- Carries an upright crankshaft through the floor of an incubated shaker; three cranks move the table.
- Datum: chamber floor. The floor is 6 mm thick in all, with a 50.5 mm hole and four M5 threads on a 66 mm circle.
- Two 6203 bearings (17 x 40 x 12 mm) sit with their centres 10 mm above and 16 mm below the floor. They go in from below. Their outer rings must not creep or shift along the axis.
- The crank's head, 50 mm across, turns 22 mm above the floor. Below it the shaft is 22 mm thick.
- Worst load at 400 rpm, without belt pull: 730 N on the upper bearing, 590 N opposite on the lower, turning with the shaft. Up to about 370 N of weight presses down.
- Day and night for two years between bearing changes, at 20 to 65 °C.
- Spills on the floor must not reach the bearings or leak through the hole.
- 2,400 a year.

Two bearings only 26 mm apart must stay in line and tight for two years, so both sit in one straight bore, finished in a single chucking. The housing is turned from 6061-T6 and anodised against spills and cleaning.

- **Fit.** The bore is 39.97 mm, 0.03 mm tight on the rings. Aluminium outgrows steel by 40 x 11e-6 x 45 = 0.02 mm at 65 °C, so a third of the grip remains on a ring of full size. But a ring may be 0.011 mm under size, and then no grip remains: the bore alone does not surely stop creep. Both outer rings therefore go in with retaining compound, of medium strength so that they can still be pressed out at a bearing change. The housing is warmed to take the bearings.
- **Ends.** A lip with a 34 mm opening stops the upper ring. A groove below takes a circlip, which backs the lower ring against the weight.
- **Flange.** It is 80 mm across and 8 mm thick, lies on the floor round the hole and gives sealant a wide face. The bearing forces tip it with 730 x 10 + 590 x 16 = 16,700 N mm, about 130 N on each of two screws 63 mm from the far edge.
- **Height.** The rim stands 20 mm above the floor, out of reach of a shallow spill, and 2 mm under the crank's head. The 50 mm body drops through the floor's hole.

CAD program (build123d, mm):

```python
"""Bearing housing. Warmed, it takes its bearings and circlip from below, the outer rings in retaining compound. Its flange is bedded on the chamber floor, at z = 136, in sealant."""

from math import cos, radians, sin
from build123d import *

def ring(radius, angles, centre=(0, 0)):
    return [(centre[0] + radius * cos(radians(a)), centre[1] + radius * sin(radians(a))) for a in angles]


SQUARE = (45, 135, 225, 315)
CLEAR = {3: 3.4, 4: 4.5, 5: 5.5, 6: 6.6}  # clearance holes
FRAME_TOP = 130
SKIN = 1
CHASSIS_T = 5
CHASSIS_TOP = FRAME_TOP + CHASSIS_T
FLOOR = CHASSIS_TOP + SKIN
RACE = 40
WIDTH = 12
LIP_D = 34
SEAT = RACE - 0.03
BORE_CLIP = (42.5, 1.85)
CLIP_ROOM = 4
HOUSING_D, FLANGE_D, FLANGE_T, BOLT_R, LOW_BEARING, SPACER_L = 50, 80, 8, 33, 114, 14
HIGH_BEARING = LOW_BEARING + WIDTH + SPACER_L
X, Y, Z = Vector(1, 0, 0), Vector(0, 1, 0), Vector(0, 0, 1)
CUT = Mode.SUBTRACT


def raise_sketch(sketch, axis, span, mode):
    plane = Plane.YZ if axis == X else Plane.XZ if axis == Y else Plane.XY
    extrude(Pos(axis * span[0]) * (plane * sketch), span[1] - span[0], dir=axis, mode=mode)


def outline(corners):
    """A polygon; a third number rounds that corner."""
    with BuildSketch() as drawn:
        Polygon(*[c[:2] for c in corners], align=None)
        for u, v, radius in (c for c in corners if len(c) == 3):
            fillet(drawn.vertices().sort_by_distance((u, v, 0))[0], radius)
    return drawn.sketch


def rounds(axis, places, d, span, mode=Mode.ADD):
    with BuildSketch() as drawn, Locations(*places):
        Circle(d / 2)
    raise_sketch(drawn.sketch, axis, span, mode)


def holes(axis, places, d, span):
    rounds(axis, places, d, span, CUT)


def turned(profile):
    """A half section of (r, z), revolved about z."""
    with BuildPart() as body:
        revolve(Plane.XZ * outline(profile), Axis.Z)
    return body.part


with BuildPart() as p:
    r, low, lip, flange = HOUSING_D / 2, LOW_BEARING - CLIP_ROOM, HIGH_BEARING + WIDTH, FLOOR + FLANGE_T
    add(turned([(r, low), (r, FLOOR), (FLANGE_D / 2, FLOOR), (FLANGE_D / 2, flange), (r, flange), (r, lip + CLIP_ROOM), (LIP_D / 2, lip + CLIP_ROOM),
                (LIP_D / 2, lip), (SEAT / 2, lip), (SEAT / 2, low + 1), (SEAT / 2 + 0.4, low)]))
    holes(Z, [(0, 0)], BORE_CLIP[0], (LOW_BEARING - BORE_CLIP[1], LOW_BEARING))
    holes(Z, ring(BOLT_R, SQUARE), CLEAR[5], (FLOOR, flange))

result = p.part
```
